- Gives the screws of a door closer something to hold in, inside the hollow top rail of a stainless door.
- Datum: centre of the screw pattern.
- Four M5 screws at x = ±80, z = ±11, through a rail wall 1.2 mm thick.
- The closer's foot on the outside is 180 x 40.
- Room inside the rail: 24.8 mm above the datum, 62.8 mm below. The rail's nearer open end is at x = 108, and the part is put in and fixed from there before the rail is welded to its neighbour.
- Load: the closer's arm pulls outward with up to 280 N, 65 mm above the datum, thousands of times a year.
- 600 a year, never seen again after assembly.

Take the worst screw first. The pull's lever gives 280 x 65 / 22 = 830 N on one row, and with half of the direct pull that is about 480 N a screw. In the bare wall an M5 thread would have one and a half turns. A 5 mm plate gives it six.

The plate is laser cut from 304, the rail's own metal, so the two weld together and don't corrode each other. Four holes are drilled and tapped M5.

It is 212 x 44. That is 16 mm longer than the closer's foot at each end and 2 mm taller above and below, so the thin wall is backed wherever the foot presses. It ends 2 mm inside the rail's open end, where the spot welder can reach it, and its top edge clears the rail by 2.8 mm.

The model, in build123d:

```python
"""Closer backing, drawn lying flat: the brief's z is y here."""

from build123d import *

SHEET = 1.2  # a blank's thickness, unless another is given
PLATE = 3  # a hole's depth, unless another is given
CLOSER_HOLES = [(x, z) for x in (-80, 80) for z in (-11, 11)]
BACKING_T = 5
CLOSER_BACKING = (212, 44)


def holes(points, d, depth=PLATE, on=Plane.XY):
    """Round holes, reaching depth to both sides of the plane."""
    with BuildSketch(on) as circles:
        with Locations(*points):
            Circle(d / 2)
    extrude(circles.sketch, amount=depth, both=True, mode=Mode.SUBTRACT)


def blank(w, h, t=SHEET, r=1.5):
    with BuildSketch() as outline:
        RectangleRounded(w, h, r)
    extrude(outline.sketch, amount=t)


with BuildPart() as backing:
    blank(*CLOSER_BACKING, BACKING_T)
    holes(CLOSER_HOLES, 5, BACKING_T)  # tapped M5

result = backing.part
```
